Three drives hang under a picking robot's housing. Between them the floor is open, for access to wiring and bolts; this part closes it. Datum is the housing's centre, and each point repeats at 120° and 240°.

- Each drive fills x ≥ 48.5 for y ≥ 6. With the arms level, the part must come straight down past all three.
- The floor is open to x = 44 for y from 0 to 38, to the drive itself from there to y = 70, to x = 7 beyond that, and to 79 mm from the centre toward each side. The housing's sides are at 87.5 mm.
- A tongue of floor, x 7 to 29 and y 39 to 79, has M4 threads at (20, 45).
- Screw heads with 8 mm washers stand 3 mm below the floor at (20, 62).
- Carry a cable socket and a hose gland, both with M12 threads and 15 mm nuts, and an M4 earthing stud.
- The part must be earthed.
- 120 a year; dry room.

One flat plate can close all three arms of the opening, so it is laser-cut from 2.28 mm aluminium sheet, deburred and anodised.

Its edges beside the drives lie at x = 48, which leaves 0.5 mm to slide past. Up to y = 38 it overlaps the floor by 4 mm there, and it does so by 5 mm at the outer edges, 84 mm from the centre. Corners are R3.

The neighbouring screw heads would hold the plate off the floor, so it has three 9 mm holes round their washers. Three M4 screws through 4.5 mm holes hold it.

Socket and gland go through 12.3 mm holes, 34 mm apart, which leaves room for both nuts. A fourth 4.5 mm hole takes the earthing stud. Anodising insulates, so a land is masked under each serrated washer: inside at the stud, outside at the three screws.

CAD program (FreeCAD, mm):

```python
"""Hatch. Drops straight down between the drives, and frees the wiring and bolts above it. z = 0 is its outside, which faces down; its top lies against the floor."""

import math

import FreeCAD as App
import Part
from FreeCAD import Vector

SECTORS = (0, 120, 240)
SHOULDER_R = 90
CLEAR = {3: 3.4, 4: 4.5, 5: 5.5, 8: 9}
BASE_SIDE = 87.5
FLOOR_T = 2.28
PAD_SCREW = (20, 62)
HATCH_SCREW = (20, 45)
FLOOR_GAP = 0.5
HATCH_EDGE, HATCH_R = 84, 3  # the hatch laps under the floor
FITTING_HOLE = 12.3
HATCH_SOCKET, HOSE_GLAND = (30, 18), (14, -12)  # turned by 120 degrees below, like the stud
HATCH_STUD = (2, 3)
BRACKET_W = 83


def turned(point, angle):
    return App.Rotation(Vector(0, 0, 1), angle).multVec(Vector(point[0], point[1], 0))


def around(points):
    """A sector's points, repeated in all three sectors."""
    return [turned(point, angle) for angle in SECTORS for point in points]


def on_side(distance, y):
    """Where the line at y meets the neighbouring sector's side, which lies at that distance from the centre."""
    return (distance + y / 2) / math.cos(math.radians(30)), y


def holes(points, diameter):
    return [Part.makeCylinder(diameter / 2, FLOOR_T + 2, point - Vector(0, 0, 1)) for point in points]


HATCH_SCREWS = around([HATCH_SCREW])

beside = SHOULDER_R - BRACKET_W / 2 - FLOOR_GAP
lap = BASE_SIDE - HATCH_EDGE

outline = around([on_side(HATCH_EDGE, lap), (beside, lap), (beside, HATCH_EDGE)])
hatch = Part.Face(Part.makePolygon(outline + outline[:1])).extrude(Vector(0, 0, FLOOR_T))
corners = [e for e in hatch.Edges if e.BoundBox.ZLength > FLOOR_T / 2]
hatch = hatch.makeFillet(HATCH_R, corners)

hatch = hatch.cut(
    holes(HATCH_SCREWS + [turned(HATCH_STUD, 120)], CLEAR[4])
    + holes(around([PAD_SCREW]), CLEAR[8])  # round the heads of the floor plates' screws
    + holes([turned(HATCH_SOCKET, 120), turned(HOSE_GLAND, 120)], FITTING_HOLE)
)

result = hatch
Part.show(result)
```
